When a folding chair opens, the top of each rear leg comes to rest against the back of an upright, and that contact is the stop. This part closes the top of the rear leg and makes the contact without scraping the paint. The leg is a tube of 25 mm outside and 22.6 mm bore, with a 4.5 mm hole in its front wall 23.5 mm below the end. The upright is also 25 mm round; its axis crosses the leg's axis 33.8 mm beyond the leg's end, at 42.4°. Up to 810 N presses the two together, square to the upright. Two are needed per chair, 400,000 a year, for use outdoors.

The stop has to land the same way each time, so the cap ends in a slanted saddle cut to the 42.4° between the tubes. Its radius is 13.5 mm against the upright's 12.5, so it centres on the tube and does not pinch a coated one. The edges are rounded by 0.5 mm to spare the paint.

PP is hard enough to keep the stop's position and still kind to powder coat. It must be a UV-stabilised grade, as plain PP turns brittle in the sun. The piece is injection moulded, hollow from below, with 1 to 2 mm of wall between the shank's ribs and 2.5 mm left under the saddle. The core and the head's cavity draw along the axis, but the ribs and the pip would lock in such a draw, so round the shank the mould needs two jaws that part to the front and back.

Hard plastic cannot be squeezed far into a steel bore, so the three ribs stand only 0.04 mm a side over it. Holding is left to a pip that snaps into the leg's hole. It sits on a tongue 5 mm wide and 12 mm long, freed by two slots, so that it can bend inward on the way in. The pip also turns the saddle to face the upright.

The part in CadQuery (millimetres):

```python
"""Buffer cap. Its saddle lies on the upright when the chair is open."""

import math
import cadquery as cq


def rect(r, phi):
    """The point at distance r and angle phi, as a complex number."""
    return complex(r * math.cos(phi), r * math.sin(phi))


def phase(p):
    return math.atan2(p.imag, p.real)


LEG_D, LEG_WALL = 25, 1.2
REAR_L, REAR_B = 557, 491  # rear leg: length, and pivot B above its lower end
REAR_LEAN = 1.5  # folded, it rests against the front foot
# Pivots of the folded chair, as y + zj. A link joins A on the upright to B on the rear leg;
# the seat turns on C on the rear leg and D on the upright
A, B, BC = 613j, -35 + 513j, 74
C = B - BC * rect(1, math.radians(90 + REAR_LEAN))
D = 571j
OPEN = 106.5  # the seat's swing
LINK_L = abs(A - B)
CAP_H, SADDLE_R, SADDLE_T, SADDLE_EDGE_R = 32, 13.5, 2.5, 0.5  # CAP_H: before the saddle is cut
PLUG_L = 26
PLUG_DRAFT = 0.8
CAP_WALL = 1.6
RIB_Z, RIB_W, RIB_H = (2, 6, 10), 2, 0.5
PLUG_GRIP = 0.04
PIP_Z = 23.5
PIP_D = 3.5
PIP_H = 0.65
TONGUE_L, TONGUE_W, TONGUE_GAP = 12, 5, 1.5  # carries the pip


def opened():
    """Pivots B and C of the open chair, with the uprights kept still."""
    c = D + (C - D) * rect(1, math.radians(-OPEN))
    corner = math.acos((LINK_L**2 + abs(c - A) ** 2 - BC**2) / (2 * LINK_L * abs(c - A)))
    return A + rect(LINK_L, phase(c - A) - corner), c


B_OPEN, C_OPEN = opened()
SPREAD = math.pi / 2 - phase(B_OPEN - C_OPEN)  # between the open legs
SADDLE_Z = REAR_B - REAR_L + (SADDLE_R - LEG_D / 2 - B_OPEN.real) / math.sin(SPREAD)


def leg_shank(grip):
    """The ribbed shank, from the leg's end at z = 0 down, with its pip toward +y, the leg's front."""
    crest = LEG_D / 2 - LEG_WALL + grip
    root = crest - RIB_H
    # neighbouring ribs meet at the root
    ribs = [p for z in RIB_Z for p in ((root, 1 - z), (crest, -z), (crest, -z - RIB_W))]
    ribs.append((root, -RIB_Z[-1] - RIB_W - 1))
    shank = (
        cq.Workplane("XZ")
        .polyline([(0, 0), (root, 0), *ribs, (root - 0.5, -PLUG_L), (0, -PLUG_L)])
        .close()
        .revolve(360, (0, 0, 0), (0, 1, 0))
    )
    pip = (
        cq.Workplane("XZ", origin=(0, LEG_D / 2 - LEG_WALL - 2, -PIP_Z))
        .circle(PIP_D / 2)
        .extrude(-(2 + PIP_H))
        .faces(">Y")
        .edges()
        .chamfer(PIP_H / 2)
    )
    return shank.union(pip)


def plug_core(height, wall):
    return (
        cq.Workplane("XY", origin=(0, 0, -PLUG_L))
        .circle(LEG_D / 2 - LEG_WALL - RIB_H - wall)
        .extrude(PLUG_L + height, taper=PLUG_DRAFT)
    )


saddle = cq.Plane(
    origin=(0, 0, SADDLE_Z), xDir=(1, 0, 0), normal=(0, -math.sin(SPREAD), math.cos(SPREAD))
)
core = plug_core(CAP_H, CAP_WALL).cut(
    cq.Workplane(saddle).cylinder(4 * CAP_H, SADDLE_R + SADDLE_T)
)
slots = (
    cq.Workplane("XZ", origin=(0, 0, -PLUG_L))
    .rarray(TONGUE_W + TONGUE_GAP, 1, 2, 1)
    .slot2D(2 * TONGUE_L, TONGUE_GAP, 90)
    .extrude(-LEG_D)
)
cap = (
    cq.Workplane("XY")
    .circle(LEG_D / 2)
    .extrude(CAP_H, taper=PLUG_DRAFT)
    .cut(cq.Workplane(saddle).cylinder(4 * CAP_H, SADDLE_R))
    .faces("%CYLINDER")
    .edges()
    .fillet(SADDLE_EDGE_R)
    .union(leg_shank(PLUG_GRIP))
    .cut(core)
    .cut(slots)
)

result = cap
```
